- Function: holds one or two battery packs at the rear of a drone, to balance a heavy payload. Often it flies empty.
- Datum: z = 0 on top of two keels, y = 0 at the box's middle, +x to port.
- Keels: 6 mm wide, centred at x ±28, flat from y -58 to +93.
- Pack: 54 x 70 x 82 mm high, 0.56 kg. A plug 16 wide and 8 high sticks 14 mm out of a 54 mm face, 68 above the pack's base.
- Above: a floor at z 87 with an opening 108 mm wide, through which packs go in and out.
- Lid: 3 mm sheet, 40 mm wide, with two M3 screws 122 mm apart along y.
- To port, a 5 mm fuel hose runs along x 45, z 47. To starboard, a controller begins at x -39, ahead of y -30.
- Unused leads need a place for their plugs: two bought blind sockets, 8 x 16 x 8.
- Launch at 12.7 g forward. 30 a year.

Pockets, plug notches and parking bosses would take many pieces in sheet. Sintered PA12 makes them as one, without a tool.

Two pockets stand side by side along y, each 54.6 x 70.6 mm, so a pack has 0.6 mm of play. They are 82 mm deep, so the lid closes on the packs' tops. The outer walls and floor are 1.6 mm.

The packs' plugs face port through notches 18 mm wide, open at the top, so a pack drops in with its plug. The parking bosses sit lower on that side, at z 27. The fuel hose passes between the two levels.

Openings in the floor, 40 x 32 mm, and 36 mm holes in the starboard wall save mass. The floor openings lie between the keels and leave the glue faces whole: 1.12 kg x 124 m/s² = 139 N on about 1,370 mm² is 0.1 N/mm² in shear. The packs' middle is 42.6 mm above the glue, so the launch also tips the box: 139 N x 42.6 mm = 5,920 N mm, on two faces 6 mm wide and 113.8 mm long (section modulus 25,900 mm³), pulls 0.23 N/mm² at the front edge. Both are low for a structural adhesive. Two bosses at the ends hold heat-set M3 inserts for the lid.

The part in CadQuery (millimetres):

```python
"""Aft battery box. Takes one pack or both, to balance a heavy payload.
It is drawn at its place in the drone: the brief's y = 0 is y 1566 here, and its z = 0 is z 31."""

import cadquery as cq

BOND = 0.1  # glue line
INSERT_M3 = 4
KEEL_Z = (2.9, 31, 42)
BATTERY, BATTERY_PITCH, BATTERY_PLUG_Z, BATTERY_PLUG = (54, 70, 82), 56, 68, (16, 14, 8)  # one pack
AFT_BATTERY_Y = 1566
BATTERY_SCREW_X = 61
BOX_WALL = 1.6
BOX_PLAY = 0.6


def about(middle, size):
    return middle - size / 2, middle + size / 2


PACKS, PARKING = about(0, BATTERY_PITCH), (8, 16, 8)
POCKET = [size + BOX_PLAY for size in BATTERY]
AFT_PARKING = (BATTERY[1] / 2 + BATTERY_PLUG[1], AFT_BATTERY_Y, 58)

AFT_BOX_TOP = KEEL_Z[1] + BOX_WALL + BATTERY[2]
AFT_BOX_INSERTS = [(0, y) for y in about(0, 2 * BATTERY_SCREW_X)]

length, width, _ = POCKET
top = cq.Workplane("XY", origin=(0, AFT_BATTERY_Y, AFT_BOX_TOP))
parking = cq.Workplane("YZ", origin=AFT_PARKING)
side = cq.Workplane("YZ", origin=(0, AFT_BATTERY_Y, KEEL_Z[1] + 42))

box = (
    top.rect(width + 2 * BOX_WALL, BATTERY_PITCH + length + 2 * BOX_WALL)
    .extrude(KEEL_Z[1] - AFT_BOX_TOP)
    # insert bosses
    .pushPoints(AFT_BOX_INSERTS)
    .rect(9, 8.4)
    .extrude(-20)
    .pushPoints(AFT_BOX_INSERTS)
    .circle(INSERT_M3 / 2)
    .cutBlind(-9)
    # parking bosses for the plugs
    .copyWorkplane(parking)
    .pushPoints([(y, 0) for y in PACKS])
    .rect(PARKING[1] + 4, PARKING[2] + 4)
    .extrude(1 - BATTERY_PLUG[1])
    .pushPoints([(y, 0) for y in PACKS])
    .rect(PARKING[1] + 2 * BOND, PARKING[2] + 2 * BOND)
    .cutBlind(-PARKING[0])
    # pockets, plug notches and floor windows
    .copyWorkplane(top)
    .pushPoints([(0, y) for y in PACKS])
    .rect(width, length)
    .cutBlind(KEEL_Z[1] + BOX_WALL - AFT_BOX_TOP)
    .pushPoints([(width / 2, y) for y in PACKS])
    .rect(width, BATTERY_PLUG[0] + 2)
    .cutBlind(KEEL_Z[1] + BATTERY_PLUG_Z - 6 - AFT_BOX_TOP)
    .pushPoints([(0, y) for y in PACKS])
    .rect(40, 32)
    .cutBlind(-AFT_BOX_TOP)
    # round windows in the side wall
    .copyWorkplane(side)
    .pushPoints([(y, 0) for y in PACKS])
    .circle(36 / 2)
    .cutBlind(-50)
)

result = box
```
